This part joins a small vacuum gripper to a robot and gathers its air. Datum: centre of the seam with the front plate, z toward the work, y toward the tube.

- Front plate: 42 × 30 mm, with a recess 38.3 × 26.3 mm, R1.45, 1 mm deep. Its roof has 59 air ducts, up to 18.9 mm from centre in x and 12.7 mm in y.
- M2 × 10 cap screws from the back at (−14, ±8.2) and (13, ±8.2); the plate's threads run from z = 1 to 4.7.
- Seals: one 40 × 1 O-ring at the seam, a 2.5 × 1 O-ring round each screw.
- Tube fitting on the +y side: M5, 4 mm stud, 0.4 mm washer, hexagon 13.5 mm over corners.
- Robot: flat adapter of any width, four M3 at (±7, ±8) reaching 5 mm in, 3 mm m6 dowels at (±7, 0) standing out 2 mm.
- Seam to adapter: at most 13 mm.
- Load 18 N; vacuum −80 kPa; frequent removal.
- 1,000 a year.

All the air must pass between four screws and four mounting threads to one port. I mill the body from 6061-T6 bar, then tumble and anodise it.

A 38.2 × 26.2 mm spigot centres the plate. It is 0.6 mm high, so 0.4 mm stays open under the outer ducts. The pocket is a cross, 2.5 mm deep, and its 7.5 mm deep part passes between the M3 threads to the port.

The port's axis sits at z = −4.2, so the hexagon's corners reach −10.95. The body is 9.5 mm thick, and a 2 mm boss holds the adapter at −11.5, clear of them by 0.55 mm.

Counterbores 3.6 mm deep sink the screw heads and bring the tips to z = 4.1, 3.1 mm into the plate's threads. Lands round the screws rise to z = 1 and meet the recess roof. All seal grooves are 0.8 mm deep, for 20 % squeeze. The dowel hole at (−7, 0) is reamed to 3.02 mm, which leaves room for the anodising. A 10 µm film closes it to 3.01 mm, only 0.002 to 0.008 mm over the m6 dowels, and milling can't match the 14 mm spacing of block and adapter that closely: on two round holes the block could bind. So the hole at (7, 0) is a slot, 3.02 mm wide (+0.02/0) and 3.2 mm long in x, which gives its dowel 0.09 mm either way under the film.

CAD program (CadQuery, mm):

```python
"""Rear body."""

import math
import cadquery as cq

LENGTH, WIDTH, CORNER_R = 42, 30, 0.8
EDGE_CHAMFER = 0.25
LEAD_IN = 0.3
COLUMNS, ROWS = 9, 7
PITCH_X, PITCH_Y, STAGGER = 4.5, 4.1, 1
SCREW_COLUMNS, SCREW_ROWS = (1, 7), (1, 5)
BODY_T = 9.5
PORT_DEPTH = 4.2  # the port's axis behind the seam
PORT_THREAD, PORT_PITCH, PORT_WALL = 5, 0.8, 5.5  # ISO 261 M5 port
SPIGOT_L, SPIGOT_W, SPIGOT_R, SPIGOT_H = 38.2, 26.2, 1.4, 0.6  # pilots the plate and backs the body seal
GROOVE_W = 1.2
GROOVE_DEPTH = 0.8
POCKET_DEPTH, POCKET_WALL, POCKET_R, POCKET_NOSE_R = 2.5, 1, 3.5, 1  # vacuum pocket
WELL_DEPTH, WELL_W = 7.5, 8  # its deep part, which passes between the mounting threads to the port
SCREW_MARGIN = 3.5  # from a screw's axis to the pocket
LAND_D = 6.2
SEAL_SEAT_D = 4.6
SCREW_CLEARANCE = 2.4
COUNTERBORE_D, COUNTERBORE_DEPTH = 4.4, 3.6
BOSS_L, BOSS_W, BOSS_R, BOSS_H = 20, 22, 3, 2  # mounting boss: a flat adapter of any size clears the hexagon's corners by 0.55
MOUNT_X, MOUNT_Y = 14, 16  # four ISO 261 M3 threads for the robot's adapter plate
MOUNT_THREAD, MOUNT_PITCH, MOUNT_DEPTH, MOUNT_DRILLED = 3, 0.5, 5.5, 7
DOWEL_D, DOWEL_DEPTH, DOWEL_DRILLED, DOWEL_CORE = 3, 2.5, 3, 2.8  # a reamed hole and a slot for the adapter's ISO 2338 dowels
DOWEL_OVERSIZE = 0.02  # room for the anodising round an m6 dowel
DOWEL_SLOT_L = 3.2  # along X: takes up the error in the dowels' spacing
MOUTH = 0.15
DRILL_ANGLE = 118
GALLERY_DEPTH = 1


def place(column, row):
    return (column - (COLUMNS - 1) / 2) * PITCH_X + (-1) ** row * STAGGER / 2, (row - (ROWS - 1) / 2) * PITCH_Y


SCREWS = [place(c, r) for r in SCREW_ROWS for c in SCREW_COLUMNS]
MOUNTS = [(i * MOUNT_X / 2, j * MOUNT_Y / 2) for j in (-1, 1) for i in (-1, 1)]
DOWELS = [(i * MOUNT_X / 2, 0) for i in (-1, 1)]
POINT_SLOPE = 1 / math.tan(math.radians(DRILL_ANGLE / 2))
MOUNT_LEVEL = -BODY_T - BOSS_H
DOWEL_HOLE_D = DOWEL_D + DOWEL_OVERSIZE
POCKET = (SCREWS[0][0] + SCREW_MARGIN, SCREWS[-1][0] - SCREW_MARGIN, POCKET_DEPTH)
WELL = (-WELL_W / 2, WELL_W / 2, WELL_DEPTH)


def pocket_corners(left, right):
    """(x, y, radius) of one level of the vacuum pocket: a cross between the screws, short of the port's wall"""
    waist = SCREWS[-1][1] - SCREW_MARGIN
    end, foot, head = SPIGOT_L / 2 - POCKET_WALL, POCKET_WALL - SPIGOT_W / 2, WIDTH / 2 - PORT_WALL
    return [(right, foot, POCKET_R), (right, -waist, POCKET_NOSE_R), (end, -waist, POCKET_R), (end, waist, POCKET_R),
            (right, waist, POCKET_NOSE_R), (right, head, POCKET_R), (left, head, POCKET_R), (left, waist, POCKET_NOSE_R),
            (-end, waist, POCKET_R), (-end, -waist, POCKET_R), (left, -waist, POCKET_NOSE_R), (left, foot, POCKET_R)]


body = (
    cq.Workplane("XY")
    .rect(LENGTH, WIDTH)
    .extrude(-BODY_T)
    .edges("|Z")
    .fillet(CORNER_R)
    .faces("|Z")
    .edges()
    .chamfer(EDGE_CHAMFER)
)

# Mounting boss
boss = (
    cq.Workplane("XY", origin=(0, 0, -BODY_T))
    .rect(BOSS_L, BOSS_W)
    .extrude(-BOSS_H)
    .edges("|Z")
    .fillet(BOSS_R)
    .faces("<Z")
    .edges()
    .chamfer(EDGE_CHAMFER)
)
body = body.union(boss)

# Seal groove, and the spigot that is its inner wall
groove = (
    cq.Workplane("XY")
    .rect(SPIGOT_L + 2 * GROOVE_W, SPIGOT_W + 2 * GROOVE_W)
    .extrude(-GROOVE_DEPTH)
    .edges("|Z")
    .fillet(SPIGOT_R + GROOVE_W)
)
spigot = (
    cq.Workplane("XY", origin=(0, 0, -GROOVE_DEPTH))
    .rect(SPIGOT_L, SPIGOT_W)
    .extrude(GROOVE_DEPTH + SPIGOT_H)
    .edges("|Z")
    .fillet(SPIGOT_R)
    .faces(">Z")
    .edges()
    .chamfer(LEAD_IN)
)
body = body.cut(groove).union(spigot)

# Vacuum pocket
for left, right, depth in (POCKET, WELL):
    corners = pocket_corners(left, right)
    pocket = (
        cq.Workplane("XY", origin=(0, 0, SPIGOT_H))
        .polyline([(x, y) for x, y, _ in corners])
        .close()
        .extrude(-SPIGOT_H - depth)
    )
    for x, y, radius in corners:
        middle = (x, y, (SPIGOT_H - depth) / 2)
        pocket = pocket.edges("|Z").edges(cq.selectors.NearestToPointSelector(middle)).fillet(radius)
    body = body.cut(pocket)

# Lands that meet the plate, each with a seat for its screw's seal
lands = (
    cq.Workplane("XY", origin=(0, 0, SPIGOT_H))
    .pushPoints(SCREWS)
    .circle(LAND_D / 2)
    .extrude(GALLERY_DEPTH - SPIGOT_H)
)
body = (
    body.union(lands)
    .copyWorkplane(cq.Workplane("XY", origin=(0, 0, GALLERY_DEPTH)))
    .pushPoints(SCREWS)
    .hole(SEAL_SEAT_D, GROOVE_DEPTH)
)

# Back face: body screws
back = cq.Plane((0, 0, -BODY_T), (1, 0, 0), (0, 0, -1))
body = (
    body.copyWorkplane(cq.Workplane(back))
    .pushPoints(SCREWS)
    .cboreHole(SCREW_CLEARANCE, COUNTERBORE_D, COUNTERBORE_DEPTH)
    .pushPoints(SCREWS)
    .cskHole(COUNTERBORE_D, COUNTERBORE_D + 2 * MOUTH, 90, COUNTERBORE_DEPTH)
)

# Boss: dowel slot, dowel hole and mounting threads, all blind
slot = (
    cq.Workplane("XY", origin=(0, 0, MOUNT_LEVEL))
    .pushPoints([DOWELS[1]])
    .slot2D(DOWEL_SLOT_L, DOWEL_HOLE_D)  # width +0.02/0
    .extrude(DOWEL_DEPTH)
)
body = body.cut(slot)
body = body.newObject(body.faces("<Z").val().innerWires()[0].Edges()).chamfer(MOUTH)

core_r = (MOUNT_THREAD - MOUNT_PITCH) / 2
mount_face = cq.Plane((0, 0, MOUNT_LEVEL), (1, 0, 0), (0, 0, -1))
body = (
    body.copyWorkplane(cq.Workplane(mount_face))
    .pushPoints([DOWELS[0]])
    .cskHole(DOWEL_HOLE_D, DOWEL_D + 2 * MOUTH, 90, DOWEL_DEPTH)
    .pushPoints(DOWELS)
    .hole(DOWEL_CORE, DOWEL_DRILLED)
    .pushPoints(MOUNTS)
    .cskHole(MOUNT_THREAD, MOUNT_THREAD + 2 * MOUTH, 90, MOUNT_DEPTH)
    .pushPoints(MOUNTS)
    .hole(2 * core_r, MOUNT_DRILLED)
)
drill_point = cq.Solid.makeCone(core_r, 0, core_r * POINT_SLOPE)
body = body.cut(
    cq.Workplane("XY", origin=(0, 0, MOUNT_LEVEL + MOUNT_DRILLED))
    .pushPoints(MOUNTS)
    .eachpoint(lambda loc: drill_point.moved(loc), True)
)

# Vacuum port
body = (
    body.copyWorkplane(cq.Workplane("ZX", origin=(0, WIDTH / 2, -PORT_DEPTH)))
    .pushPoints([(0, 0)])
    .cskHole(PORT_THREAD, PORT_THREAD + 2 * MOUTH, 90, PORT_WALL + PORT_PITCH)
)

result = body
```
